Please design the pinion that takes a servo motor's torque into a robot's first gear stage. All levels are measured down from the motor's mounting face.

The motor shaft is 19 mm, with a shoulder at 4 mm, its end at 25 mm and a flat 1 mm deep. The mating wheel has 80 teeth, module 1, 20°, no profile shift, and lies between 86 and 100 mm, on a centre distance of 49.5 mm. A ball bearing of 10 × 26 × 8 mm waits in the housing between 120 and 128 mm. Motor and pinion go in together from above, through a 30 mm bore that ends at 14 mm.

Peak torque is 3.7 Nm and top speed 2,740 rpm, with frequent reversals, in oil. The pinion must not work loose, and it is replaced together with the motor. We build 1,000 a year.

The centre distance fixes 19 teeth. They are 16 mm wide, 1 mm more than the wheel on each side.

The teeth sit 93 mm below the motor. At 3.7 Nm they push with about 410 N, and a 16 mm shank held only by the hub would bend by some 0.05 mm at the mesh. So the piece runs on to a 10 mm journal in the lower bearing, and the mesh lies between two supports. Its shoulder stops 0.5 mm short of the bearing, so the motor's position isn't forced.

The 28 mm hub passes the 30 mm bore. It is shrunk onto the shaft with 0.03 mm of interference, which holds about 100 Nm, and an M5 set screw bears on the flat.

The piece is turned and hobbed from 16MnCr5, then case-hardened; tooth flanks, bore and journal are ground. The 16 mm shank and 14 mm neck lie below the 16.5 mm root circle, so the hob runs out freely.

CAD program (CadQuery, mm):

```python
"""Turn pinion."""

import math
import cadquery as cq

STOCK = 3
LEAD_IN = 0.5
TIGHT = 0.03
SHIM = 0.5
FAST_PLAY = 0.03
B6000_BORE, B6000_WIDTH = 10, 8
MODULE, TEETH, WIDTH = 1, 19, 16
BOSS_TOP = 100
MOTOR_FACE = 175
TURN_LEVEL = 86
TURN_RAISE = 45
FRAME_FOOT = TURN_LEVEL + BOSS_TOP
PINION_REACH = 56
LARGE_SHAFT, LARGE_NOSE, LARGE_GRUB = 19, 25, 5
COLLAR = 4
GRUB_REACH = 12
TURN_MOTOR_FACE = TURN_LEVEL + MOTOR_FACE + TURN_RAISE

PITCH = MODULE * TEETH / 2
TIP = PITCH + MODULE
ROOT = TIP - 2.25 * MODULE


def polar(radius, angle):
    return radius * math.cos(math.radians(angle)), radius * math.sin(math.radians(angle))


def half_tooth(radius):
    """Half the angle that an involute tooth of 20 degrees covers at a radius, less its backlash."""
    angle = math.radians(20)
    here = math.acos(min(1, PITCH * math.cos(angle) / radius))
    thick = MODULE * math.pi / 2 - FAST_PLAY
    return math.degrees(thick / (2 * PITCH) + math.tan(angle) - angle - math.tan(here) + here)


def tooth_gaps(start):
    """The gaps between spur teeth, from a level upward; one tooth points along x."""
    foot = max(ROOT, PITCH * math.cos(math.radians(20)))
    radii = (ROOT, foot, foot + 0.4 * (TIP - foot), TIP + 0.1)
    step = 360 / TEETH
    gaps = (
        cq.Workplane("XY", origin=(0, 0, start))
        .circle(TIP + 1)
        .moveTo(*polar(ROOT, -half_tooth(ROOT)))
    )
    for k in range(TEETH):
        rise, fall = ([polar(r, k * step + s * half_tooth(r)) for r in radii] for s in (-1, 1))
        if k > 0:
            gaps = gaps.lineTo(*rise[0])
        gaps = (
            gaps.lineTo(*rise[1])
            .threePointArc(rise[2], rise[3])
            .lineTo(*fall[3])
            .threePointArc(fall[2], fall[1])
            .lineTo(*fall[0])
        )
    return gaps.close().extrude(WIDTH)


def make_turn_pinion():
    """Its tip runs in a bearing in the housing, so that the mesh lies between two supports.

    Its hub is shrunk onto the motor's shaft, up to the shoulder, and a set screw bears on the flat.
    """
    r, shoulder = B6000_BORE / 2, FRAME_FOOT - TURN_MOTOR_FACE + SHIM
    end = shoulder - B6000_WIDTH
    start = -PINION_REACH - TURN_RAISE
    top = start + WIDTH
    bore = (LARGE_SHAFT - TIGHT) / 2
    hub = -LARGE_NOSE - 4
    floor = -LARGE_NOSE - 0.5

    blank = (
        cq.Workplane("XZ")
        .polyline([
            (0, end), (r - 1, end), (r, end + 1), (r, shoulder),
            (7, shoulder), (7, start),
            (TIP - LEAD_IN, start), (TIP, start + LEAD_IN), (TIP, top),
            (8, top), (8, hub),
            (TIP, hub), (14, hub + 14 - TIP),
            (14, -COLLAR - LEAD_IN), (14 - LEAD_IN, -COLLAR),
            (bore + LEAD_IN, -COLLAR), (bore, -COLLAR - LEAD_IN),
            (bore, floor), (0, floor),
        ])
        .close()
        .revolve(360, (0, 0, 0), (0, 1, 0))
    )
    grub = (
        cq.Workplane("YZ", origin=(0, 0, -GRUB_REACH))
        .circle(LARGE_GRUB / 2)
        .extrude(14 + STOCK)
    )
    return blank.cut(grub).cut(tooth_gaps(start))


result = make_turn_pinion()
```
